Background: a grab for firewood closes five tines into a basket. Between neighbours there remains a gap of about 475 mm, which logs must not fall through though soil should. This open guard stands on one side of a tine, near its shoulder.
- Tine side: a flat plate between two arcs, of radius 461 about (394, -355) and 562 about (407, -289), in mm from the tine's hinge. The guard is centred on (511, 94) and stands across the band, at 78 degrees.
- It must reach at least 300 mm out from the side. The basket is round, so out there it should lie 50 to 100 mm nearer the load than at the tine.
- An 8 mm strut from the tine will support its outermost point from within.
- Load: 2 kN at that point, from the inner arc toward the outer.
- Outdoors, knocked daily. 500 a year, without dies.

A V of flat bar on two feet covers a wide gap with little steel and leaves it open for soil. I cut it by laser from 8 mm S355 and fold it three times on the press brake. The folds are parallel and have an inside radius of 15 mm, the tightest I allow this steel at the apex.

The feet stand 371 mm apart, and the rounded apex reaches 313 mm from the side. The bar is on edge to the load: 105 and 98 mm wide at the feet, 76 at the apex. Even without the strut, each leg carries 1 kN, and 1 kN x 313 mm on the narrower foot gives 24 MPa in bending. The load also twists that foot, with at most 1 kN x 182 mm, which in a flat section of 98 x 8 mm is about 92 MPa of shear. Together they come to at most 161 MPa, less than half of the steel's 355.

The apex lies up to 76 mm nearer the load than the seat, so the guard follows the basket. The feet keep 7 mm or more inside the tine's inner edge, which leaves room for their welds. One tab on each foot, 20 x 4 mm, sets it in a slot in the side.

CAD program (build123d, mm):

```python
"""Shoulder frame.

The origin is the point (511, 94) on the outside of the tine's side: x runs along the side toward the hinge's end,
y out from the side, z from the inner arc toward the outer.
"""

from collections import namedtuple
from math import atan2, cos, degrees, radians, sin, tan
from build123d import *

RIGHT = -1
TAB_L, TAB_H = 20, 4                # a tab locates each foot in a slot in the tine's side
FOOT_TAB_DROP = 25
FRAME_T, FRAME_BEND_R = 8, 15       # the tightest fold that S355 bears at an apex
Frame = namedtuple("Frame", "seat lean side feet knee apex crown")
SHOULDER_FRAME = Frame((511, 94), 78, RIGHT, ((-185, 0, -33, 72), (186, 0, -22, 76)), 68, (330, -76, 0), (7, 9))


def polar(radius, angle):
    return Vector(radius * cos(radians(angle)), radius * sin(radians(angle)))


def heading(vector):
    return degrees(atan2(vector.Y, vector.X))


def folded(corners, outer_radius):
    """The flats of a strip whose outer face runs clockwise through the corners: (start, heading, length, next fold)."""
    ways = [heading(b - a) for a, b in zip(corners, corners[1:])]
    turns = [0, *((a - b) % 360 for a, b in zip(ways, ways[1:])), 0]
    backs = [outer_radius * tan(radians(turn / 2)) for turn in turns]
    return [(corners[k] + polar(backs[k], way), way, (corners[k + 1] - corners[k]).length - backs[k] - backs[k + 1], turns[k + 1])
            for k, way in enumerate(ways)]


def frame_flats(frame):
    """Foot, leg, leg and foot of a frame, each with (low, high) at both ends and its crown."""
    (x0, y0, *first), (x1, y1, *last) = frame.feet
    reach, *apex = frame.apex
    corners = [Vector(p) for p in ((x0, y0), (x0, frame.knee), (0, reach), (x1, frame.knee), (x1, y1))]
    edges = [(first, first, None), (first, apex, frame.crown), (apex, last, frame.crown), (last, last, None)]
    return list(zip(folded(corners, FRAME_BEND_R + FRAME_T), edges))


def foot_tabs(frame):
    """(along, height) of the tab under each foot of a frame; a foot that stands off the side has none."""
    return [None if stand_off else (along + inward * FRAME_T / 2, high - FOOT_TAB_DROP)
            for (along, stand_off, _, high), inward in zip(frame.feet, (1, -1))]


def bar_outline(length, near, far, crown):
    """A length of frame bar along x, with (low, high) at each end."""
    with BuildSketch() as bar:
        with BuildLine():
            for k in (0, 1):
                a, b = Vector(0, near[k]), Vector(length, far[k])
                if crown:
                    ThreePointArc(a, (a + b) / 2 + Vector(0, crown[k]), b)
                else:
                    Polyline(a, b)
            Polyline((0, near[0]), (0, near[1]))
            Polyline((length, far[0]), (length, far[1]))
        make_face()
    return bar.sketch


frame = SHOULDER_FRAME

with BuildPart() as bar:
    for (start, way, length, turn), (near, far, crown) in frame_flats(frame):
        plane = Plane(start, x_dir=polar(1, way), z_dir=polar(1, way - 90))
        extrude(plane * bar_outline(length, near, far, crown), FRAME_T, dir=plane.z_dir)
        if turn:
            with BuildSketch(plane.location * Plane.YZ.offset(length).location):
                with Locations((far[0], 0)):
                    Rectangle(far[1] - far[0], FRAME_T, align=Align.MIN)
            revolve(axis=Axis(plane.from_local_coords((length, 0, FRAME_BEND_R + FRAME_T)), (0, 0, -1)), revolution_arc=turn)
    with Locations([(tab[0], -TAB_H / 2, tab[1]) for tab in foot_tabs(frame) if tab]):
        Box(FRAME_T, TAB_H, TAB_L)

result = bar.part
```
